- Clamps an air cylinder's piston to its rod and keeps a plastic cushion boss in place behind it.
- Datum: the piston's rear face, distances rearward. The rod's M10 × 1.25 end stands out by 14 mm through an 11 mm bore.
- The boss surrounds the rod's end as far as 26 mm. Its bore is 14.15 mm at the narrowest and opens to 14.75 at its rear end. It must be held there, but the clamp load may not pass through it. The boss starts 0.3 mm behind the piston; the inner ring of a soft buffer, squeezed from 2 to 1.6 mm between the piston and a shoulder of the boss, presses it rearward.
- When the piston is back, the nut lies in a pocket 21.5 mm wide that ends at 37.5. On the way in it passes a seal lip of 19.2 mm, which it must not touch.
- Pull on the nut: up to 5 kN at the end stop.
- Tightened with a common spanner from the rear; must be removable.
- 20,000 a year.

The clamp has to reach the piston through the boss, so the nut is a sleeve, 14 mm outside and 26 mm long, with its head behind. A 17 mm rim, 1.5 mm thick, holds the boss's end. The 13 mm hexagon and the rim both pass inside the seal lip. In all it is 32.5 mm long, 5 mm short of the pocket's end.

Rim and hexagon are cold-headed in C10C, which wastes far less steel than turning from 17 mm bar. The sleeve's end is then faced, because it sets the piston square, the blind hole is drilled and tapped 18 mm deep, and the nut is zinc-plated.

At 15 N m the clamp force is 15/(0.2 × 0.010) = 7.5 kN, more than the 5 kN pull. The sleeve's thinnest ring, 14 over 10.6 mm at its countersunk mouth, has 66 mm², so preload gives 114 MPa. Threadlocker holds it and still lets it be undone.

The model, in CadQuery:

```python
"""Piston nut. Tightened to 15 N m. Its sleeve clamps the piston; its rim presses the rear cushion boss onto the buffer."""

import cadquery as cq
from math import cos, radians, tan

EDGE, BREAK = 0.5, 0.3
SEAT_D = 14
BOSS_L = 26
SLEEVE_AF, SLEEVE_HEAD, SLEEVE_THREAD, SLEEVE_CORE, SLEEVE_DRILLED = 13, 5, 18, 8.8, 22
RIM_D, RIM_L = 17, 1.5
STEM_THREAD_D = 10


def taper(length, angle):
    """What a diameter changes over this length of cone."""
    return 2 * length * tan(radians(angle))


def half_section(*contour):
    return cq.Workplane("XZ").polyline([(d / 2, z) for d, z in contour]).close()


def tapped_hole(d, core, mouth, thread, drilled):
    """Half section of a blind tapped hole; depths carry the sign of its direction."""
    point = drilled / abs(drilled) * core / 2 / tan(radians(59))
    return half_section(
        (0, mouth),
        (d, mouth),
        (d, mouth + thread),
        (core, mouth + thread),
        (core, mouth + drilled),
        (0, mouth + drilled + point),
    )


def hexagon(af, z0, z1):
    """A hexagon whose upper corners are chamfered at 30 degrees."""
    cone = half_section(
        (0, z0), (af - EDGE + taper(z1 - z0, 60), z0), (af - EDGE, z1), (0, z1)
    ).revolve(360, (0, 0), (0, 1))
    return (
        cq.Workplane("XY", origin=(0, 0, z0))
        .polygon(6, af / cos(radians(30)))
        .extrude(z1 - z0)
        .intersect(cone)
    )


result = (
    cq.Workplane("XY")
    .circle(SEAT_D / 2)
    .extrude(BOSS_L)
    .faces(">Z")
    .workplane()
    .circle(RIM_D / 2)
    .extrude(RIM_L)
    .union(hexagon(SLEEVE_AF, BOSS_L + RIM_L, BOSS_L + RIM_L + SLEEVE_HEAD))
    .cut(
        tapped_hole(STEM_THREAD_D, SLEEVE_CORE, 0, SLEEVE_THREAD, SLEEVE_DRILLED)
        .revolve(360, (0, 0), (0, 1))
    )
    .faces("<Z")
    .edges(cq.selectors.RadiusNthSelector(0))
    .chamfer(BREAK)
)
```
